- Closes an actuator's motor shell to IP54; its rod pumps air.
- Datum: rear pin on the rod's axis; x forward, y up, z from the seam toward the motor shell, so that the cover lies at negative z.
- Shell's outline: arm x 27 to 290, top y 29, underside y -45 to -34; box x 27 to 112, down to y -155. Tongue: 1 wide, 1.5 high, 1.5 inside the edge. Openings: neck 24, x 25; bush 35, x 292; grommet 10.6, (112, -85).
- Its posts for 3.9 x 25 screws (heads 7.4), at the seam: y 22 at x 40, 132, 200, 278; (132, -37), (200, -32.7), (278, -22). At z 20: (39, -33.5), (38, -144), (101, -144).
- Inside: motor can 56, x 66, leaning 11.5° to y -123.5, z -24.8 at its foot; gear barrel 38.4, x 48; guide tube 35, keyway 2.6; the nut's trip lug, 4 wide, down to y -24.5, which travels from x 90 to 249; bush groove 32, x 278; board 1.6, y -26.
- Shares 7.4 N m about the rod. -26 to 65 °C.
- 20,000 yearly.

The can comes to 24.8 mm from the seam, so the inner face lies at 25.5 and the outside at 28, flat over arm and box alike. It is moulded in PA6-GF30 and opens toward the seam, with 3 mm walls there and 2 mm ribs that continue the cradles for can, tube and bush.

The seam's groove is 1.2 mm wide and 2.5 deep. The tongue fills 1.5 of that, so a 1.5 mm sponge cord is pressed to 1.0. The 3 mm wall keeps 0.9 mm on each side of the groove.

All screws enter from this side. Counterbores 7.8 mm across sink the heads. Each clamps 11.5 mm of post, which leaves 13.5 mm of screw for the shell's post. The three posts in the box reach 20 mm past the seam to meet theirs.

A 2 mm hole through the floor, covered inside by a membrane, lets the pumped air through. Without it the rod would draw air, and water with it, past the seals.

The model, in build123d:

```python
"""Cover shell, in the brief's axes. The functions build it upward from the seam, and the last line mirrors it to negative z."""

import functools
import math
from build123d import *

REAR, NOSE, SPINE, FLANK = 27, 290, 29, 28
UNDER_ROOT, UNDER_NOSE, GUSSET = 45, 34, 5  # the arm's underside is a wedge
BOX_FRONT, BOX_END, BOX_OUT = 112, 155, 49
HOOD_REAR, HOOD_FRONT, KNEE = 43, 90, 39
PAD = [(92, -38), (119, -38), (112, -18), (92, -18)]  # raised pad at the arm's root
PAD_OUT = 34
BOSS_D, BOSS_END, COLLAR_END = 44, 23, 298
DRAFT, SHUT_OFF, EDGE_R, WALL, FLOOR = 2, 3, 2, 3, 2.5
GROMMET_Y, GROMMET_NECK = -85, 10
RIB, RIB_DRAFT, CORE_DRAFT, CRADLE_PLAY = 2, 0.5, 1, 0.2
TONGUE_W, TONGUE_H, SEAM_PLAY, SEAM_R, SEAM_CORD, SEAM_SQUEEZE = 1, 1.5, 0.1, 1.5, 1.5, 0.5
VENT_AT = (100, -87)
VENT_D = 2
BRACKET_CRADLE_X, BRACKET_CRADLE_W = 48, 27
TUBE_CRADLES_X, BUSH_RIB_X = (118, 165, 232), 278
MOTOR_CRADLES_Y, MOTOR_CRADLE_END = (-62, -112), 97.5
PILOT_D, THROUGH_D, SINK_D, STEM_D, CUP_D = 3.3, 4.3, 7.8, 7.8, 11.8
SCREW_SEAT, SEAT_FLOOR, BOX_LEVEL = 11.5, 3, 20  # head's seat below the boss's face; the box's bosses meet above the seam
SPINE_SCREWS = [(x, 22, 0, ()) for x in (40, 132, 200, BUSH_RIB_X)]
UNDER_SCREWS = [(132, -37, 0, ()), (200, -32.7, 0, ()), (BUSH_RIB_X, -22, 0, (270,))]
BOX_SCREWS = [(39, -33.5, BOX_LEVEL, (180,)), (38, -144, BOX_LEVEL, (180, 270)), (101, -144, BOX_LEVEL, (0, 270))]
SHELL_SCREWS = SPINE_SCREWS + UNDER_SCREWS + BOX_SCREWS
NECK_D = 24
NECK_END = 27.4
EDGE = 0.5  # usual chamfer
MODULE = 2
TEETH = 22
WORM_D = 12
LEAD_ANGLE = math.degrees(math.asin(MODULE / WORM_D))
WORM_LEAD = math.pi * MODULE / math.cos(math.radians(LEAD_ANGLE))
WHEEL_D = TEETH * WORM_LEAD / math.pi
CENTRES = (WHEEL_D + WORM_D) / 2
WHEEL_X = 66
LEAN = 11.5  # about the rod's axis, so that the can lies in the middle of the box
MOTOR_FACE = 46
CAN_D = 56
CAN_L = 80
BARREL_D = 38.4
TUBE_X = 77
TUBE_END = 270
TUBE_D = 35
KEYWAY_W = 2.6
KEYWAY_R = 16.3
TRIP_SLOT_W = 8
BUSH_GROOVE_D = 32
REAR_SEAL_X = 25.1
NOSE_SEAL_X = 292
NECK_BORE, NOSE_BORE = NECK_D + 0.3, TUBE_D + 0.3
BOARD_W = 46
WAIST_W = 14
BOARD_T = 1.6
BOARD_TOP = -26
POST_X, POST_W, POST_TOP = 95, 10, 20


def tan(degrees):
    return math.tan(math.radians(degrees))


def ring(outer, bore, z0, z1, edge=0.0):
    with BuildPart() as body:
        with BuildSketch(Plane.XY.offset(z0)):
            Circle(outer / 2)
            if bore:
                Circle(bore / 2, mode=Mode.SUBTRACT)
        extrude(amount=z1 - z0)
        if edge:
            chamfer(body.edges().filter_by(GeomType.CIRCLE), edge)
    return body.part


def along_x(d, x0, x1, y=0):
    return Solid.make_cylinder(d / 2, x1 - x0, Plane((x0, y, 0), z_dir=(1, 0, 0)))


ARM = [(BOX_FRONT, -UNDER_ROOT - GUSSET), (BOX_FRONT + GUSSET, -UNDER_ROOT), (NOSE, -UNDER_NOSE), (NOSE, SPINE), (REAR, SPINE)]
OUTLINE = [(REAR, -BOX_END), (BOX_FRONT, -BOX_END), *ARM]
ARM_STUB = [(REAR, -2 * KNEE), (BOX_FRONT, -2 * KNEE), *ARM]
HOOD = [(REAR, -BOX_END), (BOX_FRONT, -BOX_END), (BOX_FRONT, -KNEE), (HOOD_FRONT, SPINE), (HOOD_REAR, SPINE), (REAR, -KNEE)]
MOTOR_FRAME = Pos(WHEEL_X, 0, 0) * Rot(LEAN, 0, 0)
MOTOR_PLACE = MOTOR_FRAME * Pos(0, -MOTOR_FACE, CENTRES) * Rot(-90, 0, 0)


def plan(outline, inset=0.0):
    with BuildSketch() as face:
        Polygon(*outline, align=None)
        if inset:
            offset(amount=-inset, kind=Kind.INTERSECTION)
    return face.sketch


def block(outline, height, inset=0.0, radius=0.0):
    """A drafted block that stands on the seam, with rounded edges."""
    with BuildPart() as body:
        extrude(plan(outline, inset), amount=height, taper=CORE_DRAFT if inset else DRAFT)
        if radius:
            fillet([e for e in body.edges() if e.center().Z > 0.1], radius)
    return body.part


def round_end(d, root, end, draft, radius=0):
    """Half a round boss on the rod's axis, with a drafted end face."""
    way = math.copysign(1, end - root)
    with BuildPart() as boss:
        add(along_x(d, min(root, end + way), max(root, end + way)))
        split(bisect_by=Plane((end, 0, 0), z_dir=(-way, 0, -tan(draft))))
        if radius:
            fillet(boss.faces().sort_by(Axis.X)[0 if way < 0 else -1].edges(), radius)
        split(bisect_by=Plane.XY)
    return boss.part


def rib(x0, x1, y0, y1, top=0.0):
    """A rib with these sizes at its top, which thickens toward the shell's floor."""
    grow = 2 * (BOX_OUT - top) * tan(RIB_DRAFT)
    with BuildPart() as body:
        with BuildSketch(Plane(((x0 + x1) / 2, (y0 + y1) / 2, BOX_OUT), x_dir=(1, 0, 0), z_dir=(0, 0, -1))):
            Rectangle(abs(x1 - x0) + grow, abs(y1 - y0) + grow)
        extrude(amount=BOX_OUT - top, taper=RIB_DRAFT)
    return body.part


def cross_rib(x, y0=-BOX_OUT, y1=SPINE, top=0.0):
    return rib(x - RIB / 2, x + RIB / 2, y0, y1, top)


def post(x, y, d, z0, z1):
    """Round, d across at z0, and wider toward z1."""
    wide = d / 2 + abs(z1 - z0) * tan(RIB_DRAFT)
    return Solid.make_cone(d / 2, wide, abs(z1 - z0), Plane((x, y, z0), z_dir=(0, 0, z1 - z0)))


def notch(x0, x1, y0, y1, depth, draft):
    """Room for something that lies in a rib, open toward the seam; these are its sizes at the floor."""
    grow = 2 * (depth + 1) * tan(draft)
    with BuildPart() as body:
        with BuildSketch(Plane(((x0 + x1) / 2, (y0 + y1) / 2, -1))):
            Rectangle(x1 - x0 + grow, y1 - y0 + grow)
        extrude(amount=depth + 1, taper=draft)
    return body.part


def seam_strip(width, past):
    """The plan of the tongue, its groove or the cords in it: three lengths, which end at the two O-rings and at the grommet."""
    boss, rear, nose = BOSS_D / 2 - SEAM_PLAY, REAR_SEAL_X - WALL / 2, NOSE_SEAL_X + WALL / 2
    edge = [*OUTLINE[:5], (NOSE, -boss), (nose, -boss), (nose, boss), (NOSE, boss), *OUTLINE[5:], (REAR, boss), (rear, boss), (rear, -boss), (REAR, -boss)]
    with BuildSketch() as middle:
        add(plan(edge, WALL / 2))
        fillet(middle.vertices(), SEAM_R)
    with BuildSketch() as strip:
        offset(middle.sketch, width / 2)
        add(offset(middle.sketch, -width / 2, mode=Mode.PRIVATE), mode=Mode.SUBTRACT)
        for x, y, bore in ((REAR_SEAL_X, 0, NECK_BORE), (NOSE_SEAL_X, 0, NOSE_BORE), (BOX_FRONT, GROMMET_Y, GROMMET_NECK)):
            with Locations((x, y)):
                Rectangle(2 * WALL, bore - 2 * past, mode=Mode.SUBTRACT)
    return strip.sketch


@functools.cache
def shell_skin(deep):
    """The outside of a half, standing on the seam. The deep one carries the hood over the motor."""
    with BuildPart() as skin:
        add(block(ARM_STUB if deep else OUTLINE, FLANK, 0, EDGE_R))
        if deep:
            add(block(HOOD, BOX_OUT, 0, EDGE_R))
            add(block(PAD, PAD_OUT, 0, EDGE_R / 2))
        add(round_end(BOSS_D, REAR + WALL, BOSS_END, SHUT_OFF, EDGE))
        add(round_end(BOSS_D, NOSE - WALL, COLLAR_END, SHUT_OFF, EDGE_R / 2))
    return skin.part


def shell_ribs(deep):
    """Cradles, keys and slots of a half."""
    under = BOARD_TOP - BOARD_T
    with BuildPart() as ribs:
        add(cross_rib(BRACKET_CRADLE_X, -BRACKET_CRADLE_W / 2, BRACKET_CRADLE_W / 2))
        add(along_x(BARREL_D, BRACKET_CRADLE_X - RIB, BRACKET_CRADLE_X + RIB), mode=Mode.SUBTRACT)
        # Cradles of the guide tube, each with a way for the trip lug and a slot for the switch board
        for x in TUBE_CRADLES_X:
            add(cross_rib(x))
            add(along_x(TUBE_D + 2 * CRADLE_PLAY, x - RIB, x + RIB), mode=Mode.SUBTRACT)
            add(notch(x - RIB, x + RIB, under + EDGE, 0, TRIP_SLOT_W / 2, CORE_DRAFT), mode=Mode.SUBTRACT)
            add(notch(x - RIB, x + RIB, under - SEAM_PLAY, BOARD_TOP + SEAM_PLAY, WAIST_W / 2 + SEAM_PLAY, RIB_DRAFT), mode=Mode.SUBTRACT)
        # The key keeps the tube from turning along its whole length, and the rib in the guide bush's groove from sliding
        key = KEYWAY_W / 2 - CRADLE_PLAY
        add(rib(TUBE_X, TUBE_END - EDGE, -key, key, KEYWAY_R + CRADLE_PLAY))
        add(cross_rib(BUSH_RIB_X, UNDER_SCREWS[-1][1], SPINE_SCREWS[-1][1]))
        add(along_x(BUSH_GROOVE_D + 4 * CRADLE_PLAY, BUSH_RIB_X - RIB, BUSH_RIB_X + RIB), mode=Mode.SUBTRACT)
        # Slotted post for the board's edge, beside the sockets
        add(cross_rib(POST_X, under + (BOARD_T - POST_W) / 2, under + (BOARD_T + POST_W) / 2, POST_TOP))
        add(notch(POST_X - RIB, POST_X + RIB, under - SEAM_PLAY, BOARD_TOP + SEAM_PLAY, BOARD_W / 2 + 3 * SEAM_PLAY, RIB_DRAFT), mode=Mode.SUBTRACT)
        # Cradles of the motor; in the deep half they end 3 mm short of the level of its axis
        for y in MOTOR_CRADLES_Y:
            level = CENTRES / math.cos(math.radians(LEAN)) + y * tan(LEAN)
            add(rib(REAR, MOTOR_CRADLE_END, y - RIB / 2, y + RIB / 2, level + 3 if deep else 0))
        can = MOTOR_PLACE * ring(CAN_D + 2 * CRADLE_PLAY, 0, -CAN_L, 0)
        add(can if deep else can.mirror(Plane.XY), mode=Mode.SUBTRACT)
    return ribs.part


def shell_bosses(deep):
    """Screw bosses and their ties."""
    solids = []
    for x, y, level, ties in SHELL_SCREWS:
        face = level if deep else -level
        shoulder = face if deep else face + SCREW_SEAT - SEAT_FLOOR
        solids.append(post(x, y, STEM_D, face, BOX_OUT))
        if not deep:  # the bracket's barrel passes the corner screw's cup
            solids.append(post(x, y, CUP_D, shoulder, BOX_OUT) - along_x(BARREL_D, REAR, BRACKET_CRADLE_X))
        if not ties:  # next to the spine or the underside it is one with the wall
            wall = math.copysign(BOX_OUT, y)
            solids.append(rib(x - STEM_D / 3, x + STEM_D / 3, y, wall))
            if not deep:
                solids.append(rib(x - CUP_D / 3, x + CUP_D / 3, y, wall, shoulder))
        for way in ties:
            solids.append(Pos(x, y) * Rot(0, 0, way) * rib(0, CUP_D, -RIB / 2, RIB / 2, max(face, 0) + 1))
    return solids


def screw_sinks():
    """Counterbores in the cover shell's outside."""
    return [post(x, y, SINK_D, SCREW_SEAT - level, FLANK + 1) for x, y, level, _ in SHELL_SCREWS]


def shell_half(deep):
    with BuildPart() as room:
        add(block(ARM_STUB if deep else OUTLINE, FLANK - FLOOR, WALL))
        if deep:
            add(block(HOOD, BOX_OUT - FLOOR, WALL))
            add(block(PAD, PAD_OUT - FLOOR, WALL))
        add(round_end(BOSS_D - 2 * WALL, REAR + 2 * WALL, NECK_END - 0.2, RIB_DRAFT))
        add(shell_ribs(deep), mode=Mode.SUBTRACT)
        add(shell_bosses(deep), mode=Mode.SUBTRACT)
    with BuildPart() as half:
        add(shell_skin(deep))
        add(room.part, mode=Mode.SUBTRACT)
        # Openings for the rear clevis, the guide bush and the grommet
        add(along_x(NECK_BORE, BOSS_END - 1, NECK_END + 1), mode=Mode.SUBTRACT)
        add(along_x(NOSE_BORE, NOSE - 2 * WALL, COLLAR_END + 1), mode=Mode.SUBTRACT)
        add(along_x(GROMMET_NECK, BOX_FRONT - 2 * WALL, BOX_FRONT + 1, GROMMET_Y), mode=Mode.SUBTRACT)
        if deep:
            extrude(seam_strip(TONGUE_W, 0), amount=TONGUE_H, dir=(0, 0, -1))
            for x, y, level, _ in SHELL_SCREWS:
                add(post(x, y, PILOT_D - 0.3, (BOX_OUT if level else FLANK) - FLOOR, level), mode=Mode.SUBTRACT)
        else:
            extrude(seam_strip(TONGUE_W + 2 * SEAM_PLAY, 2 * EDGE), amount=TONGUE_H + SEAM_CORD - SEAM_SQUEEZE, dir=(0, 0, 1), mode=Mode.SUBTRACT)
            add(post(*VENT_AT, VENT_D, FLANK, FLANK - FLOOR), mode=Mode.SUBTRACT)
            for x, y, level, _ in BOX_SCREWS:  # these bosses reach on into the deep half
                shoulder = SCREW_SEAT - SEAT_FLOOR - level
                add([post(x, y, STEM_D, -level, 0), post(x, y, CUP_D, shoulder, 0)])
            add(screw_sinks(), mode=Mode.SUBTRACT)
            for x, y, level, _ in SHELL_SCREWS:
                add(post(x, y, THROUGH_D, SCREW_SEAT - level, -level), mode=Mode.SUBTRACT)
    return half.part


result = mirror(shell_half(False), Plane.XY)
```
